Keep dust and pesticide out of the lower bearing of a drone's rotor motor, and locate the motor in the lid that it stands on. Measured down from the motor's underside, a boss with an M34 x 1 male thread ends at 7 mm, its top 2 mm relieved. The bearing lies flush in its end, a 16 mm clip sits below it, and the turning shaft ends at 10.6 mm. The lid is 2 mm thick with a 40 mm hole, the motor's four M4 screws come up through 4.5 mm holes in it, and a motor controller lies 19 mm below the motor's underside. The cover carries no load but vibration. We build 600 motors a year.

A closed cup can do both jobs, with its thread inside and its outside as the spigot. It is turned from aluminium bar, since every surface is round and 600 a year don't call for a tool.

The outside is 39.8 mm, which leaves 0.1 mm all round in the lid's hole and a 2.9 mm wall outside the thread. The motor's screws have 0.25 mm all round in their holes, so the cup meets the lid first and locates the motor. An outside of 39 mm would leave 0.5 mm, and the screws would stop the motor before the cup touched the lid. The cup is 13 mm deep with a 1.5 mm floor, so its inside ends at 11.5 mm, 0.9 mm clear of the shaft's end. Below it, 6 mm remain to the controller. The rim can run right up to the motor's underside, because the boss's thread is relieved there; a little over four full turns engage. Both outer edges have a 0.5 mm chamfer, which leads the cup into the lid.

The model, in OpenSCAD:

```openscad
// Bearing cover. Screws over the lower bearing and the clip, and centres the motor in the lid

$fn = 96;

LEAD_IN = 0.5;
COVER_THREAD = 34;
COVER_D = 39.8;  // in the lid's 40 mm hole: closer than the motor's screws are in theirs
COVER_L = 13;
COVER_FLOOR = 1.5;

module cover() {
    r = COVER_D / 2;
    rotate_extrude()
        polygon([
            [r - LEAD_IN, 0],
            [r, -LEAD_IN],
            [r, LEAD_IN - COVER_L],
            [r - LEAD_IN, -COVER_L],
            [0, -COVER_L],
            [0, COVER_FLOOR - COVER_L],
            [COVER_THREAD / 2, COVER_FLOOR - COVER_L],
            [COVER_THREAD / 2, 0]
        ]);
}

cover();
```
